This cover closes the front of an outdoor car charging station and takes knocks of 20 J, at -30 to 50 °C, ahead of a separately sealed lid. Measured from the wall, the bottom edge and the middle line, it meets a rim 330 × 480 mm with 32 mm corners, whose edge lies 142 mm out and sweeps back at 26° to 85 mm at the foot; the lid behind reaches 161 mm out, and up to 106.8 mm near the foot. At 83 mm each side, the rim's top has notches 24 mm wide and 10 mm deep with upright screw holes 133 mm out, and its bottom wall, 4.4 mm up inside, has 15 mm wide catches whose front edge is 61.3 mm out. In front of these catches the lid's bottom edge is cut away, 24 mm wide and to 11.5 mm up. A 25.4 mm push button sits 30 mm up, sprung against the cover's back 110 mm out. Electricians remove the cover for service, and 20,000 are needed a year.

The lid behind does the sealing, so this cover may flex when struck. I mould it in UV-stabilised polycarbonate, which stays tough in frost and sun, as a 3 mm shell. With its front 170 mm from the wall, it can give 170 - 3 - 161 = 6 mm over most of the lid before the two meet.

The front follows the rim's sweep down to 113 mm at the foot. An 8 mm radius round the front leaves no sharp edge toward the walkway.

Two arms snap into the bottom wall and two tabs are screwed into the top notches, so service means undoing two screws and the snaps. The arms' teeth reach 1.3 mm into the catches. Each arm bends over 24 mm and is 2.7 mm thick at its root, so snapping in strains it 1.5 × 2.7 × 1.3 / 24² = 0.9%, which polycarbonate bears. Ribs tie tabs and arms to the shell.

The button's hole narrows from 26.2 to 26.0 mm, leaving about 0.3 mm round the cap. Slides form the tabs' screw holes and the teeth.

CAD program (build123d, mm):

```python
"""Front cover."""

from contextlib import contextmanager
from functools import cache
from math import radians, tan
from build123d import *

WIDTH, HEIGHT, DEPTH, CORNER, EDGE = 330, 480, 170, 32, 8
WALL, DRAFT, RIB_DRAFT = 3, 1, 0.6
SWEEP, SWEEP_ANGLE, KNEE, KNEE_R, ANKLE_R = 57, 26, 187, 120, 90  # the front sweeps back toward the foot
SEAM = 28
WAIST = 120
NOTCH_X = 83
NOTCH_D = 10
TAB_W = 18
TAB_T = 2.5
TAB_RIB = 5
TAB_AT = 37
HOOK_AT = 52
CLEAR = 3.9
BUTTON_Y = 30
BUTTON_D = 26
LOW_FRONT = DEPTH - SWEEP
UPRIGHT = Rot(-90, 0, 0)
CUT = Mode.SUBTRACT
KEEP = Mode.INTERSECT


@contextmanager
def pad(start, end, draft=DRAFT, mode=Mode.ADD, on=Location()):
    """A sketch at Z = start, extruded to Z = end and narrowing by its draft."""
    with BuildSketch(mode=Mode.PRIVATE) as outline:
        yield outline
    body = extrude(outline.sketch, abs(end - start), dir=(0, 0, 1), taper=draft, mode=Mode.PRIVATE)
    add(on * Pos(0, 0, start) * (body if end > start else body.mirror(Plane.XY)), mode=mode)


def span(x0, x1, y0, y1, r=0, mode=Mode.ADD):
    """A rectangle between limits, with corners of radius r."""
    with Locations(((x0 + x1) / 2, (y0 + y1) / 2)):
        return RectangleRounded(x1 - x0, y1 - y0, r, mode=mode) if r else Rectangle(x1 - x0, y1 - y0, mode=mode)


def rounds(places, d, start, end, draft=RIB_DRAFT, mode=Mode.ADD, on=Location()):
    """Round bosses."""
    with pad(start, end, draft, mode, on), Locations(*places):
        Circle(d / 2)


def holes(places, d, start, end, draft=0, on=Location()):
    rounds(places, d, start, end, draft, CUT, on)


@cache
def behind(depth):
    """All that lies more than depth behind the swept front face."""
    knee = KNEE + depth * tan(radians(SWEEP_ANGLE / 2))
    ankle = knee - SWEEP / tan(radians(SWEEP_ANGLE))
    high, low = DEPTH - depth, LOW_FRONT - depth
    with BuildPart() as room:
        with BuildSketch(Plane.YZ) as side:
            Polygon((-80, -80), (560, -80), (560, high), (knee, high), (ankle, low), (-80, low), align=None)
            fillet(side.vertices().sort_by_distance((knee, high))[0], KNEE_R - depth)
            fillet(side.vertices().sort_by_distance((ankle, low))[0], ANKLE_R + depth)
        extrude(amount=WIDTH, both=True)
    return room.part


def outline(inset):
    span(inset - WIDTH / 2, WIDTH / 2 - inset, inset, HEIGHT - inset, CORNER - inset)


def swept_edges(body, end):
    """The edges round the swept face of a body whose other end is flat at Z = end."""
    return [e for e in body.edges() if all(abs(v.Z - end) > 1 for v in e.vertices())
            and not (abs(e.center().X) < 1 and CORNER < e.center().Y < HEIGHT - CORNER)]


@cache
def cover_body(inset):
    with BuildPart() as body:
        with pad(0, DEPTH + 5, RIB_DRAFT):
            outline(inset - WAIST * tan(radians(RIB_DRAFT)))
        add(behind(inset), mode=KEEP)
        fillet(swept_edges(body, 0), EDGE - inset)
    return body.part


@cache
def make_front_cover():
    with BuildPart() as cover:
        add(cover_body(0))
        add(cover_body(WALL), mode=CUT)
        add(behind(SEAM), mode=CUT)
        y, hook = HEIGHT - NOTCH_D + TAB_T / 2, LOW_FRONT - HOOK_AT
        with pad(DEPTH - 2, DEPTH - SEAM + 1, RIB_DRAFT), Locations((-NOTCH_X, y), (NOTCH_X, y)):  # tabs screwed into the notches
            Rectangle(TAB_W + 0.7, TAB_T + 0.7)
        with pad(DEPTH - 2.8, DEPTH - SEAM, RIB_DRAFT), Locations((-NOTCH_X, y + 2.6), (NOTCH_X, y + 2.6)), GridLocations(2 * TAB_RIB, 0, 2, 1):
            Rectangle(2.4, 6.8)
        with pad(DEPTH - SEAM + 1, DEPTH - TAB_AT - 6, 0), Locations((-NOTCH_X, y), (NOTCH_X, y)):
            Rectangle(TAB_W, TAB_T)
        y = NOTCH_D - TAB_T / 2
        with pad(LOW_FRONT - 2, hook - 3, RIB_DRAFT), Locations((-NOTCH_X, y), (NOTCH_X, y)):  # arms that snap into the bottom wall
            Rectangle(TAB_W + 0.7, TAB_T + 0.7)
        with pad(LOW_FRONT - 2.8, LOW_FRONT - SEAM, RIB_DRAFT), Locations((-NOTCH_X, y - 2.9), (NOTCH_X, y - 2.9)), GridLocations(2 * TAB_RIB, 0, 2, 1):
            Rectangle(2.4, 7.4)
        with BuildSketch(*[Plane.YZ.offset(x + side) for x in (-NOTCH_X, NOTCH_X) for side in (-TAB_RIB, TAB_RIB)]):
            Polygon((3.1, hook), (3.1, hook - 0.5), (4.9, hook - 3), (y, hook - 3), (y, hook), align=None)
        extrude(amount=0.9, both=True)
        holes([(x, TAB_AT - DEPTH) for x in (-NOTCH_X, NOTCH_X)], CLEAR, HEIGHT - NOTCH_D, HEIGHT, on=UPRIGHT)
        holes([(0, BUTTON_Y)], BUTTON_D + 0.2, LOW_FRONT, LOW_FRONT - WALL, 2)
    return cover.part


result = make_front_cover()
```
